This part sits on the back of a finger, just before its middle joint, and guides the sliding tail of a bend-sensing film. Measured from the finger's axis, the finger has a radius of 9.5 mm (other wearers 8.5 to 10 mm), and the film arrives with its underside 12 mm up. The film is 6.35 mm wide and 0.5 mm thick over its raised pads; it slides about 20 mm at each fist, and two 1.8 mm sleeves, 2.54 mm apart, follow it through. A strap, 6 mm wide and 1 mm thick, leaves the finger 57 degrees from the top on each side and turns back on itself there; a 30 N pull on its end doubles to 60 N at the turn. Stay within 4 mm of the finger's sides and 10 mm of its back. Skin is sweaty, and 60 are needed a year.

The film must slide without catching, and the strap's turn must carry 60 N. Sixty a year suits printing, in solid PETG, standing on an end face so that the passage needs no support.

The tunnel is 7.5 x 2.4 mm at its waist, which leaves 0.6 mm over the sleeves. Roof, floor and sides open in arcs to both mouths, the roof at about R12, so the film bears on a curve and its tail can tilt.

Each wing has a wedge-shaped bar across a 7 mm slot. It is 3.2 mm thick and 5.7 mm deep in the direction of the pull, because the load bends it across its layers: 60 x 7 / 8 = 53 N mm. R0.5 fillets ease its roots. Cheeks 1.75 mm thick carry the bar's ends. The seat follows the finger for 45 degrees to each side and then runs on in tangent flats, which also seat a thicker finger. Overall width is 22.3 mm, 1.6 mm beyond the finger at each side.

The model, in CadQuery:

```python
"""Inner saddle."""

import math
import cadquery as cq

INNER_R = 9.5
SADDLE_L, SADDLE_EDGE_R, LEAD_IN = 10.5, 0.5, 0.3
INNER_TOP_W = 12
INNER_TOP_Z = 15
TUNNEL_W, TUNNEL_H, TUNNEL_Z, ROOF_FLARE, SIDE_FLARE, FLOOR_FLARE = 7.5, 2.4, 10.5, 1.2, 0.8, 0.4
WING_ANGLE = 57  # from the top to where the strap leaves the finger, so that the bars stand above the gap between the fingers
BAR_R, TOE_R, BAR_UP, BAR_PLAY, SLOT_GAP, SLOT_PLAY = 1.6, 0.6, 2.3, 0.05, 1.4, 1.0
ROOT_R, CHEEK_RIM = 0.5, 0.6  # the fillet round each end of bar and slot, and how far the cheek stands beyond the bar
STRAP_W = 6
STRAP_T = 1.0
HOOK_GAP = 0.05
STRAP_BEND_R = BAR_R + BAR_PLAY


def polar(r, angle):
    """A point of a section, at an angle from its top."""
    return cq.Vector(r * math.sin(math.radians(angle)), r * math.cos(math.radians(angle)))


def wing(finger_r):
    """The centre of the bar's nose, and the angle at which the strap's return lies down on the strap."""
    nose = polar(finger_r + STRAP_T + STRAP_BEND_R, WING_ANGLE) + polar(BAR_UP, WING_ANGLE - 90)
    lands = math.degrees(math.atan2(nose.x, nose.y) + math.acos((finger_r + STRAP_T + HOOK_GAP - STRAP_BEND_R) / nose.Length))
    return nose, lands


def touching(start, centre, radius, turn):
    """The angle at which a line from start touches a circle, running clockwise (turn 1) or against the clock (-1)."""
    away = start - centre
    return math.degrees(math.atan2(away.x, away.y) + turn * math.acos(radius / away.Length))


def saddle(finger_r, top_w, top_z):
    """Each wing is two deep cheeks that lie on the finger, and between them a bar whose wedge fills the strap's loop."""
    nose, outside = wing(finger_r)
    half_wedge = (outside - WING_ANGLE) / 2
    toe = nose + polar((BAR_R - TOE_R) / math.sin(math.radians(half_wedge)), WING_ANGLE + half_wedge + 90)
    corner, seat = cq.Vector(top_w / 2, top_z), touching(toe, cq.Vector(0, 0), finger_r + TOE_R + CHEEK_RIM, -1)

    def round_bar(section, start, end, rim):
        """From an angle on the nose, down the outside, to an angle on the toe."""
        over = [nose + polar(BAR_R + rim, a) for a in (start, (start + outside) / 2, outside)]
        under = [toe + polar(TOE_R + rim, a) for a in (outside, (outside + end) / 2, end)]
        return (
            section.moveTo(over[0].x, over[0].y)
            .threePointArc(over[1], over[2])
            .lineTo(under[0].x, under[0].y)
            .threePointArc(under[1], under[2])
        )

    slot_w = STRAP_W + SLOT_PLAY
    slot_top = nose + polar(BAR_R + SLOT_GAP, WING_ANGLE - 90)
    side, down = polar(SADDLE_L / 2, WING_ANGLE), polar(SADDLE_L, WING_ANGLE + 90)
    block = (
        cq.Workplane("YZ", origin=(-slot_w / 2, 0, 0))
        .polyline([slot_top - side, slot_top + side, slot_top + side + down, slot_top - side + down])
        .close()
    )
    slots = (
        round_bar(block, WING_ANGLE - 180, WING_ANGLE + 180, 0)
        .close()
        .extrude(slot_w)
        .faces("|X")
        .edges()
        .fillet(ROOT_R)
    )

    foot = polar(finger_r, seat)
    flank = touching(corner, nose, BAR_R + CHEEK_RIM, 1)
    finger = cq.Workplane("YZ", origin=(-SADDLE_L, 0, 0)).circle(finger_r).extrude(2 * SADDLE_L)
    return (
        round_bar(cq.Workplane("YZ", origin=(-SADDLE_L / 2, 0, 0)), flank, seat + 180, CHEEK_RIM)
        .lineTo(foot.x, foot.y)
        .lineTo(0, foot.y)
        .lineTo(0, top_z)
        .lineTo(corner.x, corner.y)
        .close()
        .extrude(SADDLE_L)
        .mirror("XZ", union=True)
        .edges("|X and >Z")
        .fillet(SADDLE_EDGE_R)
        .faces("|X")
        .edges()
        .chamfer(LEAD_IN)
        .cut(finger)
        .cut(slots)
        .cut(slots.mirror("XZ"))
    )


def waisted(workplane, low, low_flare, high, high_flare):
    """An outline along the saddle that opens in arcs from its middle to both ends."""
    return (
        workplane.moveTo(-SADDLE_L / 2, high + high_flare)
        .threePointArc((0, high), (SADDLE_L / 2, high + high_flare))
        .lineTo(SADDLE_L / 2, low - low_flare)
        .threePointArc((0, low), (-SADDLE_L / 2, low - low_flare))
        .close()
    )


def tunnel():
    """The film bears on a curve, so no pad or crimp catches, and the tail can tilt without jamming."""
    profile = waisted(cq.Workplane("XZ", origin=(0, TUNNEL_W, 0)), TUNNEL_Z, FLOOR_FLARE, TUNNEL_Z + TUNNEL_H, ROOF_FLARE)
    plan = waisted(cq.Workplane("XY"), -TUNNEL_W / 2, SIDE_FLARE, TUNNEL_W / 2, SIDE_FLARE)
    return profile.extrude(2 * TUNNEL_W).intersect(plan.extrude(INNER_TOP_Z))


result = saddle(INNER_R, INNER_TOP_W, INNER_TOP_Z).cut(tunnel())
```
